Design the cover of a toy vacuum's dust cup. It is the showpiece and should look like a cyclone with vents, but it also closes the top of the suction path, at 200 Pa. Datum: cup axis and the plane of the cup's rim, heights upward, mm.

- Cup rim: radii 39.4 to 40.3 at height 0.
- Body: the cup stands in a bay of radius 41.6. At the back the bay's wall is open for the gasket, 28.6 wide and up to height 2.3.
- Core inside the cup: its air way ends at height 7.5, a circle of radius 16.8 with a channel 22.6 wide running to the back, walls 1.0 thick there. Three towers beside it, bored 2.9, end at the same height on radius 27, at 0° and ±135° from the front. Lid and core are lifted off together with up to 20 N.
- Sponge baffle, closed-cell: fills the core round the air way and the towers, up to height 0.5. The core beneath it is under suction.
- Sponge gasket: presses on a plane 41 behind the axis, up to height 2.
- Carton: nothing above height 28.5.

100,000 a year.

Real vents and a tight air way conflict, so I separate them. Walls hang from the roof, 1.5 mm thick there and 1.2 mm at their lower edge, and meet the core's at height 7.5, which closes the suction path. The slots lie outside those walls, over dead space that the sponge baffle parts from the suction.

There are four sunk panels, 45° apart, each with three louvre steps. The 1.2 mm slots open straight up at the root of each step, so a straight-pull mould forms them without slides. That suits ABS with a 1.6 mm wall, moulded in its final colour.

The skirt's radius of 41 mm stands on the cup's rim and leaves 0.6 mm to the bay. At the back I flatten it to a seat 26 mm wide and 2 mm high for the gasket, because sponge on a round wall would leak at its ends. Three bosses with 2.1 mm pilots take thread-forming screws up through the core's towers, so no screw shows on top. The dome peaks at 25.5 mm, under the carton's limit.

The part in CadQuery (millimetres):

```python
"""Lid. The origin is on the cup's axis, 35.5 below the plane of the cup's rim, and the front is +x.

CUP_X and PORT_X are places in the whole toy; only their difference counts here.
"""

import cadquery as cq
from math import cos, degrees, hypot, radians, sin, sqrt, tan

WALL = 1.6
DRAFT = 1
RIB_DRAFT = 0.6
LEAD_IN = 0.3
CUP_X = 54
CUP_TOP = 35.5
PORT_X, PORT_HALF, PORT_Z, PORT_RIM = 13, 11, (26, 34.5), 3
LID_R, LID_EDGE_R, LID_EDGE_Z, LID_ROUND = 41, 40.7, 46.7, 1.8
CONE_MID, CONE_TOP = (32, 52.2), (21.5, 56.6)
PLATEAU_Z, PLATEAU_CURVE, PLATEAU_R, PLATEAU_SLOPE = 60.2, 140, 20.8, 32
PLATEAU_BLEND, PLATEAU_FOOT, PANEL_ROUND = 1.5, 1, 0.5
SECTOR_FROM, SECTOR_ANGLE, SECTOR_ROUND = (-4.6, 27.6), 20, 9.5  # front edge of the raised rear sector
MOAT_R, DOME_R, DOME_FOOT, DOME_TOP = 17.2, 15.2, 57.1, 61
PANELS, PANEL_PITCH, PANEL_FLARE, PANEL_SLOPE, PANEL_END = 4, 45, 0.5, 25, 37.3
PANEL_ANGLES = [(k - (PANELS - 1) / 2) * PANEL_PITCH for k in range(PANELS)]
LOUVRES = ((23.7, 52.4), (27, 49.7), (30.3, 47))  # radius and height at the root of each step
PANEL_SLOT_L, PANEL_SLOT_W = (5.2, 5.6, 7), 1.2
PANEL_STEP_R, PANEL_STEP_H = 34.4, 0.5  # a last low step, without a slot
PLATE_R, PLATE_W, PLATE_ARC, PLATE_DEPTH = 31, 5.5, 52, 0.4  # sunk name plate
FLUE_R = 16.5
FLUE_TOP = 43
LID_SCREW_R, LID_SCREW_ANGLES = 27, (0, 135, -135)
PILOT_D = 2.1
BOSS_D = 5.6
LID_SCREWS = [(LID_SCREW_R * cos(radians(a)), LID_SCREW_R * sin(radians(a))) for a in LID_SCREW_ANGLES]


def lean(height, draft=DRAFT):
    return abs(height) * tan(radians(draft))


def off_axis(edge):
    middle = edge.positionAt(0.5)
    return hypot(middle.x, middle.y)


def lies_on(edge, height):
    """Whether an edge runs on a round face whose height is given for each radius."""
    return abs(edge.positionAt(0.5).z - height(off_axis(edge))) < 0.01


def drafted(sketch, z0, z1, draft=DRAFT):
    feature = cq.Workplane("XY").placeSketch(sketch).extrude(abs(z1 - z0), taper=draft)
    if z1 < z0:
        feature = feature.mirror("XY")
    return feature.translate((0, 0, z0))


def spun(solid, angle):
    return solid.rotate((0, 0, 0), (0, 0, 1), angle)


def turned(*points, at=(0, 0)):
    """A section (r, z) revolved about an upright axis."""
    section = cq.Workplane("XZ").polyline(points).close()
    return section.revolve(360, (0, 0, 0), (0, 1, 0)).translate((at[0], at[1], 0))


def pillar(at, d, z0, z1, draft=DRAFT):
    return turned((0, z0), (d / 2, z0), (d / 2 - lean(z1 - z0, draft), z1), (0, z1), at=at)


def pilot(at, z0, z1):
    """The drafted hole that a thread-forming screw enters at z0."""
    taper = lean(z1 - z0, RIB_DRAFT) / 2
    return turned((0, z0), (PILOT_D / 2 + LEAD_IN, z0), (PILOT_D / 2 + taper, z0 + LEAD_IN), (PILOT_D / 2 - taper, z1), (0, z1), at=at)


def arc_slot(r, half, width, z, height):
    """An upright slot bent about the axis, from -half to half degrees between the centres of its ends."""
    c, s = cos(radians(half)), sin(radians(half))
    inner, outer = r - width / 2, r + width / 2
    tip = (r * c - width / 2 * s, r * s + width / 2 * c)
    return (
        cq.Workplane("XY", origin=(0, 0, z))
        .moveTo(outer * c, -outer * s)
        .threePointArc((outer, 0), (outer * c, outer * s))
        .threePointArc(tip, (inner * c, inner * s))
        .threePointArc((inner, 0), (inner * c, -inner * s))
        .threePointArc((tip[0], -tip[1]), (outer * c, -outer * s))
        .close()
        .extrude(height)
    )


def crest(start, end, radius):
    """The middle of an arc that runs outwards from start to end and bulges upwards."""
    dx, dz = end[0] - start[0], end[1] - start[1]
    chord = hypot(dx, dz)
    rise = radius - sqrt(radius**2 - chord**2 / 4)
    return ((start[0] + end[0]) / 2 - rise * dz / chord, (start[1] + end[1]) / 2 + rise * dx / chord)


def plateau_z(r):
    return PLATEAU_Z - PLATEAU_CURVE + sqrt(PLATEAU_CURVE**2 - r**2)


def plateau(inset):
    """The raised ring and rear sector, with sloping sides."""
    foot, top = LID_EDGE_Z - LID_ROUND - inset / 2, plateau_z(PLATEAU_R)
    grow = lean(top - foot, PLATEAU_SLOPE) - inset / cos(radians(PLATEAU_SLOPE))
    a = radians(SECTOR_ANGLE)
    start = (SECTOR_FROM[0] + grow * cos(a), SECTOR_FROM[1] + grow * sin(a))
    near, far = [(start[0] - s * sin(a), start[1] + s * cos(a)) for s in (-20, 35)]
    r = PLATEAU_R + grow
    plan = (
        cq.Sketch()
        .circle(r)
        .polygon([near, far, (-70, far[1]), (-70, -far[1]), (far[0], -far[1]), (near[0], -near[1]), near])
        .clean()
        .vertices(cq.selectors.BoxSelector((-r / 2, -r, -1), (r / 2, r, 1)))  # where the sector leaves the ring
        .fillet(SECTOR_ROUND - grow)
    )
    return drafted(plan, foot, DOME_TOP + 0.5, PLATEAU_SLOPE)


def panels(inset):
    """The four sunk vent panels: flaring sides, and a floor of three louvre steps."""
    (first, high), (last, low) = LOUVRES[0], LOUVRES[-1]
    if inset:
        floor = [(first - 1 - inset, DOME_TOP), (first - inset, high - inset / 2), (last - 0.4 * inset, low - inset), (PANEL_STEP_R - inset, low - inset), (PANEL_STEP_R, low - inset - PANEL_STEP_H), (LID_R + 3, low - inset - PANEL_STEP_H)]
    else:
        treads = [p for (r, z), (r1, _) in zip(LOUVRES, LOUVRES[1:]) for p in ((r, z), (r1 - 0.3, z - 0.3))]
        sill = low - PANEL_STEP_H
        floor = [(first - 1.4, DOME_TOP), *treads, (last, low), (PANEL_STEP_R, low), (PANEL_STEP_R + 0.3, sill), (PANEL_END - PANEL_STEP_H, sill), (LID_R + 3, low + LID_R + 3 - PANEL_END)]
    sections, top = [], PLATEAU_Z - 2
    for r, bottom in ((first - 3.5, high - 1), (LID_R + 1, CUP_TOP)):
        half = [PANEL_FLARE * (r - first) + (z - low) * tan(radians(PANEL_SLOPE)) + 0.3 + 1.2 * inset for z in (bottom, top)]
        corners = [(r, -half[0], bottom), (r, half[0], bottom), (r, half[1], top), (r, -half[1], top)]
        sections.append(cq.Wire.makePolygon([cq.Vector(*p) for p in corners], close=True))
    below = turned((0, 0), (LID_R + 3, 0), *reversed(floor), (0, DOME_TOP))
    panel = cq.Workplane(obj=cq.Solid.makeLoft(sections, True)).cut(spun(below, 180))
    return [spun(panel, angle) for angle in PANEL_ANGLES]


def lid_form(inset=0):
    low, edge = CUP_TOP - inset, (LID_EDGE_R - inset, LID_EDGE_Z - 0.6 * inset)
    skirt = (LID_R - inset + lean(inset, 1.5), low)
    rise = (edge[0] - skirt[0]) / (edge[1] - low)

    brow, moat = LID_EDGE_R - 1.3 - 0.7 * inset, MOAT_R + 0.5 * inset
    eave = plateau_z(LID_EDGE_R) - 1.2 - 0.7 * inset
    ring_in, ring_out = [(r, plateau_z(r) - inset) for r in (moat, brow)]
    peak, foot = (0, DOME_TOP - inset), (DOME_R - 0.3 * inset, DOME_FOOT - inset)
    height = DOME_TOP - DOME_FOOT
    high = (
        cq.Workplane("XZ")
        .moveTo(0, low)
        .lineTo(*peak)
        .threePointArc(crest(peak, foot, (foot[0] ** 2 + height**2) / (2 * height)), foot)
        .lineTo(DOME_R + 0.5 + 0.5 * inset, foot[1])
        .lineTo(*ring_in)
        .threePointArc(crest(ring_in, ring_out, PLATEAU_CURVE - inset), ring_out)
        .lineTo(skirt[0] + rise * (eave - low), eave)
        .lineTo(*skirt)
        .close()
        .revolve(360, (0, 0, 0), (0, 1, 0))
        .intersect(plateau(inset))
    )

    top = (CONE_TOP[0] - 0.4 * inset, CONE_TOP[1] - inset)
    form = (
        cq.Workplane("XZ")
        .moveTo(*top)
        .lineTo(0, top[1])
        .lineTo(0, low)
        .lineTo(*skirt)
        .lineTo(*edge)
        .threePointArc((CONE_MID[0] - 0.45 * inset, CONE_MID[1] - 0.9 * inset), top)
        .close()
        .revolve(360, (0, 0, 0), (0, 1, 0))
        .union(high)
    )
    if not inset:  # blends: the plateau's foot, the cone's rim, the plateau's top, and its brow at the back
        form = form.edges("%BSPLINE").filter(lambda e: e.Length() > 5 and e.positionAt(0.5).z < DOME_FOOT).fillet(PLATEAU_FOOT)
        form = form.edges().filter(lambda e: abs(e.positionAt(0.5).z - LID_EDGE_Z) < 0.01 and e.Length() > LID_R).fillet(LID_ROUND)
        for inner, outer in ((DOME_R, brow - 1), (brow - 1, LID_R)):
            form = form.edges().filter(lambda e: lies_on(e, plateau_z) and e.Length() > 5 and inner < off_axis(e) < outer).fillet(PLATEAU_BLEND)
    for panel in panels(inset):
        form = form.cut(panel)
    if not inset:
        cone = max(form.faces().vals(), key=lambda face: len(face.innerWires()))
        rims = [e for rim in cone.innerWires() for e in rim.Edges() if off_axis(e) > LOUVRES[0][0] + 1]
        form = form.newObject(rims).fillet(PANEL_ROUND)
    return form


def flue(grow, z0, z1):
    """The air way: a circle with a channel to the back."""
    plan = (
        cq.Sketch()
        .circle(FLUE_R + grow)
        .push([(-(LID_R + 3) / 2, 0)])
        .rect(LID_R + 3, 2 * (PORT_HALF + grow))
        .clean()
    )
    return drafted(plan, z0, z1, RIB_DRAFT)


# flat seat of the gasket
seat = (
    cq.Workplane("XY", origin=(PORT_X - CUP_X + 1.5, 0, CUP_TOP))
    .rect(3, 2 * (PORT_HALF + 2))
    .extrude(PORT_Z[1] + PORT_RIM - CUP_TOP, taper=DRAFT)
)
lid = lid_form().union(seat).cut(lid_form(WALL))

plate = spun(arc_slot(PLATE_R, PLATE_ARC / 2, PLATE_W, LID_EDGE_Z, 20), 180)
lid = lid.cut(plate.cut(lid_form(PLATE_DEPTH)))

walls = flue(1.75, DOME_TOP, FLUE_TOP).cut(flue(0.35, FLUE_TOP, DOME_TOP))
bosses = [pillar(at, BOSS_D + 0.3, DOME_TOP, FLUE_TOP, RIB_DRAFT) for at in LID_SCREWS]
limit = lid_form(WALL / 2)
for feature in (walls, *bosses):
    lid = lid.union(feature.intersect(limit))
for at in LID_SCREWS:
    lid = lid.cut(pilot(at, FLUE_TOP, FLUE_TOP + (9.2 if at[0] > 0 else 11)))

for (r, _), length in zip(LOUVRES, PANEL_SLOT_L):
    middle, half = r + PANEL_SLOT_W / 2 + 0.05, degrees((length - PANEL_SLOT_W) / 2 / r)
    slot = arc_slot(middle, half, PANEL_SLOT_W, FLUE_TOP, 15)
    for angle in PANEL_ANGLES:
        lid = lid.cut(spun(slot, angle))

result = lid
```
